This is the middle length of a roller bed's side beam, on the side with the drive. The bed is 290 mm high. Datum: middle of the length, underside, inner face.

- End lengths are butt-welded on at x = ±680 mm and copy your section.
- Two roller shafts, 35 mm thick, lie 228.7 mm up. Their flange bearings bolt inside with M14, 130 mm apart. The driven shaft at x = +500 sticks out 267 mm and is fitted with its rollers on. The one at −500 must slide 22 mm toward the middle and 4 mm outward.
- The gearbox's case starts 55 mm outboard; its output face and torque arm, 100 mm high about the shaft, reach in to 22 mm. The torque arm takes M12 screws at x = 250 and 300, at shaft height.
- Three control boxes, each on two M6 screws 90 mm apart, sit inside at x = 130, −90 and −310, 123.7 mm up. An M6 earth screw goes at −600, same height.
- Deck covers screw down with M6 at x = −600, 0 and 600, 30 mm outboard.

Bending reaches 7.4 kN·m at the shafts. Forty a year.

Bending over a 290 mm height suits a channel, so I laser-cut 6.35 mm S235 and bend it with both flanges outward. The inner face stays flat for bearings and boxes, and the top flange takes the covers' threads. Flanges 45 mm wide stop 10 mm short of the gearbox's case.

The driven shaft cannot be threaded through a hole with its rollers on. It drops into a 60 mm notch, open at the top, with 12 mm to spare on each side. That is the weakest section: 199 mm of web and one flange remain, and 7.4 kN·m gives about 140 MPa. It holds, with no great margin.

The other shaft's bolt holes are slots with 26 mm of travel, centred 9 mm toward the middle. Torque arm and boxes get clear holes, the earth screw a thread. A 90 × 14 mm slot lies low in the middle.

The model, in build123d:

```python
"""Drive side. It is fitted turned end for end."""

import math
from build123d import *

THIN = 1.9
SHEET = 3.04
PLATE = 6.35
SLAB = 12.7
BEND_R = {THIN: 2, SHEET: 4, PLATE: 8}
LONG_TUBE = (50.8, 127, 6.35, 8)
BEARER_TUBE = (76.2, 101.6, 6.35, 8)
CLEAR = {6: 6.6, 8: 9, 10: 11, 12: 13.5, 14: 15.5, 16: 18, 20: 22}
GAUGE = 3000
RAIL_X = (-GAUGE / 2, GAUGE / 2)
CHASSIS_Z = 275
CHASSIS_TOP = CHASSIS_Z + LONG_TUBE[1]
BEARER_X = (-2100, -800, 800, 2100)
BED_PAD_HOLES = 140
GEAR_HUB = 60
TORQUE_HOLES = (200, 250)
BED_W = 930
BED_H = 290
BED_FLANGE = 45
BED_Z = CHASSIS_TOP + BEARER_TUBE[1] + SLAB
WEB_Y = BED_W / 2 - BED_FLANGE
FLANGE_HOLE_Y = 450
BEAM_SEAM = 680  # a side is three lengths, butt-welded and ground flush
SIDE_SLOT, SIDE_SLOT_X, SIDE_SLOT_Z = (90, 14), (-1800, 0, 1800), 580
COVER_SCREW_X = (-2560, -1730, -900, -600, 0, 600, 900, 1730, 2560)
ROLLER_X = [1000 * (k - 2.5) for k in range(6)]
ROLLER_Z = 745
DRIVEN = 2
UNIT_BOLTS = 130
SLACK, TAKE_UP = 22, 4  # a shaft slides toward the bed's middle to take its belt over the flanges, and is jacked outward to tighten it
HOLD_DOWN_X = (-1500, 1500)
HOLD_DOWN_HOLES = 60
HOLD_DOWN_Y = 448
DEVICE_Z, DEVICE_HOLES, EARTH_X = 640, 90, 600
VALVES_X, MODULE_X, TERMINALS_X = -130, 90, 310


def pair(span, middle=0):
    return middle - span / 2, middle + span / 2


def folded(line, thickness):
    """The section, in YZ, of a sheet with square bends along its middle line."""
    points = [Vector(*p) for p in line]
    ways = [(b - a).normalized() for a, b in zip(points, points[1:])]
    sides = [Vector(-w.Y, w.X) * thickness / 2 for w in ways]
    shifts = [sides[0], *(a + b for a, b in zip(sides, sides[1:])), sides[-1]]
    with BuildSketch(Plane.YZ) as section:
        Polygon(*[p - s for p, s in zip(points, shifts)], *[p + s for p, s in zip(points, shifts)][::-1], align=None)
        for k in range(1, len(points) - 1):
            inward = shifts[k] * ways[k - 1].cross(ways[k]).Z
            fillet(section.vertices().sort_by_distance(points[k] + inward)[0], BEND_R[thickness])
            fillet(section.vertices().sort_by_distance(points[k] - inward)[0], BEND_R[thickness] + thickness)
    return section.sketch


def slide_middle(shaft):
    """The middle of the way that a roller shaft can slide."""
    return shaft - math.copysign(SLACK - TAKE_UP, shaft) / 2


def channel_line(flange):
    return [(flange, PLATE / 2), (PLATE / 2, PLATE / 2), (PLATE / 2, BED_H - PLATE / 2), (flange, BED_H - PLATE / 2)]


SIDE_LINE = channel_line(BED_FLANGE)


def side_beam(start, end, holes, notch=None):
    """A length of the bed's side, flanges toward +Y. holes: (x, height over the floor, diameter) in its web."""
    def within(places):
        return [x for x in places if start < x < end]

    with BuildPart() as beam:
        extrude(Pos(start, 0, 0) * folded(SIDE_LINE, PLATE), amount=end - start)
        with BuildSketch(Plane.XZ.shift_origin((0, 0, -BED_Z))):
            with Locations(*[(x, ROLLER_Z) for shaft in within(ROLLER_X) if shaft != notch for x in pair(UNIT_BOLTS, slide_middle(shaft))]):
                SlotCenterToCenter(SLACK + TAKE_UP, CLEAR[14])
            with Locations(*[(x, SIDE_SLOT_Z) for x in within(SIDE_SLOT_X)]):
                SlotOverall(*SIDE_SLOT)
            for x, z, diameter in holes:
                with Locations((x, z)):
                    Circle(diameter / 2)
        extrude(amount=-PLATE, mode=Mode.SUBTRACT)
        if notch:  # the drive shaft drops in here, and doesn't slide
            with BuildSketch(Plane.XZ):
                with Locations((notch, ROLLER_Z - BED_Z + BED_H / 2)):
                    SlotCenterToCenter(BED_H, GEAR_HUB, rotation=90)
                with Locations(*[(x, ROLLER_Z - BED_Z) for x in pair(UNIT_BOLTS, notch)]):
                    Circle(CLEAR[14] / 2)
            extrude(amount=-BED_FLANGE, mode=Mode.SUBTRACT)
        with Locations(*[(x, FLANGE_HOLE_Y - WEB_Y, BED_H) for x in within(COVER_SCREW_X)]):
            Hole(6 / 2, PLATE)
        for hook in within(HOLD_DOWN_X):
            with Locations(*[(x, HOLD_DOWN_Y - WEB_Y, BED_H) for x in pair(HOLD_DOWN_HOLES, hook)]):
                Hole(CLEAR[12] / 2, PLATE)
        for pad in within(BEARER_X + RAIL_X):
            with Locations(*[(x, FLANGE_HOLE_Y - WEB_Y, PLATE) for x in pair(BED_PAD_HOLES, pad)]):
                Hole(CLEAR[10] / 2, PLATE)
    return beam.part


holes = [(-x, DEVICE_Z, CLEAR[6]) for device in (VALVES_X, MODULE_X, TERMINALS_X) for x in pair(DEVICE_HOLES, device)]
holes += [(-ROLLER_X[DRIVEN] - reach, ROLLER_Z, CLEAR[12]) for reach in TORQUE_HOLES] + [(-EARTH_X, DEVICE_Z, 6)]

result = side_beam(-BEAM_SEAM, BEAM_SEAM, holes, -ROLLER_X[DRIVEN])
```
